A gripper hangs from a robot's forearm on two upright lugs. This is the one on the right, which also takes the rod that keeps the gripper level. 1,000 a year.

Datum: wrist axis, x toward the jaws, z up. The wrist turns on a 4 mm sleeve. The rod's M3 pivot is 20 mm from the wrist, 61 degrees above x. The rod lies in the forearm's layer, beyond a 3 mm spacer, and crosses the line from wrist to pivot at 31 degrees or more. The gripper's floor is a 3 mm plate with its top at z = -4.4; it has a 9.7 x 3.2 mm slot, along x and centred on x = 8.25. A 3 mm clamp plate lies above it, from z = -2 to 1, starts at x = 5.7 and runs forward past the lug. The lug may be 3 mm thick at most, because a servo lies inboard, and a spacer and then the forearm outboard. Gripper and payload turn about the wrist with 0.025 N m, which the rod must hold. No glue.

Three millimetres of room and a shape that lies in one plane make this a laser-cut acrylic piece.

The two plates hold it. A tab 9.5 mm long goes down through the floor's slot and ends flush underneath. The body rests on the floor's top. From x = 5.5 forward a notch 3.2 mm high takes the clamp plate, with a short lip above it. Once the plates are screwed together, the lug can lift by only 0.1 mm and lean by about 2 degrees, which is the play under the clamp plate, and needs no screw of its own.

Round the wrist the radius is 4.4 mm, just down to the floor, with a 4.2 mm hole for the sleeve.

The ear runs at 61 degrees to a 4 mm eye with a 3.2 mm hole. Its waist is 6 mm wide: 25 N mm on 3 × 6²/6 = 18 mm³ is 1.4 MPa. The rod lies 6.2 mm outboard, middle to middle, so it also bends the ear sideways. At 31 degrees its pull along the ear is 25/20/tan 31° = 2.1 N, which makes 13 N mm on 6 × 3²/6 = 9 mm³: another 1.4 MPa. Together that is about 3 MPa, and cast acrylic breaks at about 70. The lip rises upright at x = 8 into the ear and stiffens its foot.

CAD program (build123d, mm):

```python
"""Right lug, drawn flat: the origin is on the wrist's axis, x points toward the jaws, y is the brief's z, and the thickness runs outboard from z = 0."""

import math
from build123d import *

SHEET = 3  # black cast acrylic, gauged to 0.1 either way: all flat pieces
PLAY = 0.2  # in slots, and between links that move on each other
LAYER = SHEET + PLAY
M3_HOLE = 3.2
TAB_R = 1  # the corners of a tab lead it into its slot
EAR_T = 2.4
WRIST_L, WRIST_ANGLE = 20, 56  # short side of the forearm's levelling parallelogram, and its angle above the level
WRIST_SLEEVE_D = 4
ROD_W = 6
EYE_R = 4
GRIP_DIP = 5  # the parallelograms keep the jaws pointing so far down, at every height
GRIP_EAR_Z = -2
GRIP_PLATE_Z = GRIP_EAR_Z - EAR_T - SHEET
LUG_R, LUG_FRONT = -GRIP_EAR_Z + EAR_T, 15.5
LUG_TAB, LUG_NOTCH_X, LUG_LIP = (3.5, 13), 5.5, (8, 3.6)


def outline(points, radius=0):
    """A polygon, its points counter-clockwise, with rounded corners."""
    with BuildSketch() as shape:
        Polygon(*points, align=None)
        if radius:
            fillet(shape.vertices(), radius)
    return shape.sketch


def span(x0, x1, y0, y1, radius=0):
    return outline([(x0, y0), (x1, y0), (x1, y1), (x0, y1)], radius)


def holes(places, diameter):
    with BuildSketch() as pattern:
        with Locations(*places):
            Circle(diameter / 2)
    return pattern.sketch


def rod_blank(length):
    """A waist between two eyes."""
    with BuildSketch() as blank:
        add(span(0, length, -ROD_W / 2, ROD_W / 2))
        add(holes([(0, 0), (length, 0)], 2 * EYE_R))
        fillet(blank.vertices().filter_by(lambda v: abs(abs(v.Y) - ROD_W / 2) < 0.01), 6)
        add(holes([(0, 0), (length, 0)], M3_HOLE), mode=Mode.SUBTRACT)
    return blank.sketch


ear = True

notch_low, lip_x, lean = GRIP_EAR_Z - PLAY / 2, LUG_LIP[0], WRIST_ANGLE + GRIP_DIP
with BuildPart() as lug:
    with BuildSketch():
        if ear:
            add(rod_blank(WRIST_L), rotation=lean)
            Polygon((0, 0), (lip_x, 0), (lip_x, lip_x * math.tan(math.radians(lean))), align=None)  # the lip runs up into the ear
        else:
            add(span(0, lip_x, notch_low, LUG_LIP[1], TAB_R))
        Circle(LUG_R)
        add(span(0, LUG_FRONT, -LUG_R, 0))
        add(span(*LUG_TAB, GRIP_PLATE_Z, notch_low, TAB_R))
        add(span(LUG_NOTCH_X, LUG_FRONT + 1, notch_low, notch_low + LAYER), mode=Mode.SUBTRACT)
        Circle((WRIST_SLEEVE_D + PLAY) / 2, mode=Mode.SUBTRACT)
    extrude(amount=SHEET)

result = lug.part
```
